- Fixed column round a vertical spindle: it holds the spindle's bearings inside and guides a lifting sleeve outside.
- Datum: underside of the steel bed, on the spindle's axis. The bed is 25 mm thick, with a 210 mm bore and eight M12 threads on a 260 mm circle.
- Two taper roller bearings, 120 x 180 x 38 mm, press in: one from 0 to 38 mm, one from 234 to 272 mm.
- The sleeve has two bushes of 210 mm bore, at 100 to 160 and 215 to 275 mm. It moves 20 mm down and 5 mm up; the arm under it comes down to 65 mm.
- A seal cap closes the top with six M6 screws at 97 mm radius. A channel in it takes grease for the upper bearing at 96 mm radius, at the front.
- Both bearings and the sleeve are greased from outside, below the arm.
- Loads: 590 N·m of tipping from the sleeve; 1,500 N on the spindle, and a plate that weighs 140 kg with its support, shaft and wheel.
- Quantity: 60 a year.

Alignment governs here, not strength: 590 N·m on the column's root gives only about 1 MPa. Grey iron GJL-300 is cast in sand round a core, which suits 60 a year and saves boring out a solid. Column and both bearing seats are ground in one holding, so they share an axis.

The seats are 179.96 mm, a 0.04 mm press, and stop at shoulders of 164 mm bore. The column is 209.9 mm, 0.1 mm under the bushes. A flange of 300 x 20 mm sits on the bed, with a 25 mm spigot in its bore.

Three nipple holes enter at 54 mm, between flange and arm. One leads straight to the lower bearing. Two meet 7 mm drillings that rise in the wall: one to the cap, the other to an outlet at 180 mm, which stays between the bushes over the whole travel. These drillings leave only 2.5 mm of wall beside the upper seat, the price of greasing from below.

The model, in FreeCAD:

```python
"""Housing. The fixed column: the lower plate's bearings inside, the ring's lift sleeve outside. Grease rises in its wall to the upper bearing and the sleeve."""

import math
import FreeCAD as App
import Part
from FreeCAD import Vector

SLIP = 0.02
EASY = 0.1  # a large spigot, or a guide, is so much under its bore
CUP_FIT = 0.04
EDGE, LEAD_IN = 1, 1.5  # chamfers on turned edges, and where a seal or a large ring is led on
UNDERCUT_W, UNDERCUT_DEPTH = 2.5, 0.3  # DIN 509, at ground shoulders
PITCH = {6: 1}
THREAD_L = {6: 15}  # of blind threads
CLEAR = {12: 13.5}
SPINDLE_BEARING = (120, 180, 38)  # 32024: bore, outside, width


def polar(r, angle):
    return Vector(r * math.cos(math.radians(angle)), r * math.sin(math.radians(angle)), 0)


def circle_of(count, r, start=0):
    return [polar(r, start + 360 * k / count) for k in range(count)]


BED_Z = 500
BED_T = 25
BED_TOP_Z = BED_Z + BED_T
HOUSING_D = 210
HOUSING_FLANGE = 300
HOUSING_FLANGE_T = 20
HOUSING_TOP_Z = 772
HOUSING_SCREWS = circle_of(8, 130, 22.5)
HOUSING_CAP_SCREWS = circle_of(6, 97)
HOUSING_BORE = 164
GREASE_Z = BED_TOP_Z + HOUSING_FLANGE_T + 9
GREASE_D = 5
GREASE_RISER_R = 96
NIPPLE_THREAD = 5.5
SLIDE_GREASE_ANGLE, SLIDE_GREASE_Z, SLIDE_GREASE_D = -135, 680, 4  # opens between the lift bushes over their whole travel
GREASE_WAYS = [(-45, HOUSING_BORE / 2 - 5), (-90, GREASE_RISER_R), (SLIDE_GREASE_ANGLE, GREASE_RISER_R)]  # to the lower bearing, the upper one and the slide: angle, radius at which the drilling ends


def turned(profile):
    """Revolves (radius, height) points about Z."""
    points = [Vector(r, 0, z) for r, z in profile]
    face = Part.Face(Part.makePolygon(points + points[:1]))
    return face.revolve(Vector(0, 0, 0), Vector(0, 0, 1), 360)


def drilled(steps, face, places, rotation=App.Rotation()):
    """Tools for blind holes from face, in steps of (diameter, as far as), that end in the drill's point."""
    profile, start = [(0, face)], face
    for d, end in steps:
        profile += [(d / 2, start), (d / 2, end)]
        start = end
    last, floor = steps[-1]
    profile.append((0, floor + math.copysign(0.3 * last, floor - face)))
    tool = turned(profile)
    return [tool.transformed(App.Placement(p, rotation).toMatrix()) for p in places]


def core_hole(size):
    return round(size - PITCH[size], 1)


def tapped(size, face, end, places):
    """Blind threads from face to end, with the core hole drilled two and a half pitches further."""
    return drilled([(size, end), (core_hole(size), end + math.copysign(2.5 * PITCH[size], end - face))], face, places)


def radial(angle):
    """Turns a tool's Z axis outwards, at angle about the housing's axis."""
    outwards = App.Rotation(Vector(0, 1, 0), Vector(0, 0, 1), Vector(1, 0, 0))
    return App.Rotation(Vector(0, 0, 1), angle) * outwards


seat, width = (SPINDLE_BEARING[1] - CUP_FIT) / 2, SPINDLE_BEARING[2]
top, flange, grease = HOUSING_TOP_Z - BED_Z, BED_T + HOUSING_FLANGE_T, GREASE_Z - BED_Z
spigot = (HOUSING_D - SLIP) / 2
rim = HOUSING_FLANGE / 2
undercut = HOUSING_D / 2 - UNDERCUT_DEPTH
guide = (HOUSING_D - EASY) / 2
bore = HOUSING_BORE / 2

part = turned([
    # outside, upwards
    (spigot - EDGE, 0), (spigot, EDGE), (spigot, BED_T),
    (rim - EDGE, BED_T), (rim, BED_T + EDGE), (rim, flange - EDGE), (rim - EDGE, flange),
    (undercut, flange), (undercut, flange + UNDERCUT_W),
    (guide, flange + UNDERCUT_W), (guide, top - LEAD_IN), (guide - LEAD_IN, top),
    # inside, downwards
    (seat + EDGE, top), (seat, top - EDGE), (seat, top - width),
    (bore + EDGE, top - width), (bore, top - width - EDGE), (bore, width + EDGE), (bore + EDGE, width),
    (seat, width), (seat, EDGE), (seat + EDGE, 0),
])

part = part.cut([Part.makeCylinder(CLEAR[12] / 2, HOUSING_FLANGE_T, p + Vector(0, 0, BED_T)) for p in HOUSING_SCREWS])
part = part.cut(tapped(6, top, top - THREAD_L[6], HOUSING_CAP_SCREWS))
part = part.cut(drilled([(GREASE_D + 2, grease - GREASE_D)], top, [polar(r, angle) for angle, r in GREASE_WAYS[1:]]))
part = part.cut(drilled([(SLIDE_GREASE_D, GREASE_RISER_R)], HOUSING_D / 2, [Vector(0, 0, SLIDE_GREASE_Z - BED_Z)], radial(SLIDE_GREASE_ANGLE)))
for angle, r in GREASE_WAYS:
    part = part.cut(drilled([(6, HOUSING_D / 2 - NIPPLE_THREAD), (GREASE_D, r)], HOUSING_D / 2, [Vector(0, 0, grease)], radial(angle)))

result = part
Part.show(result)
```
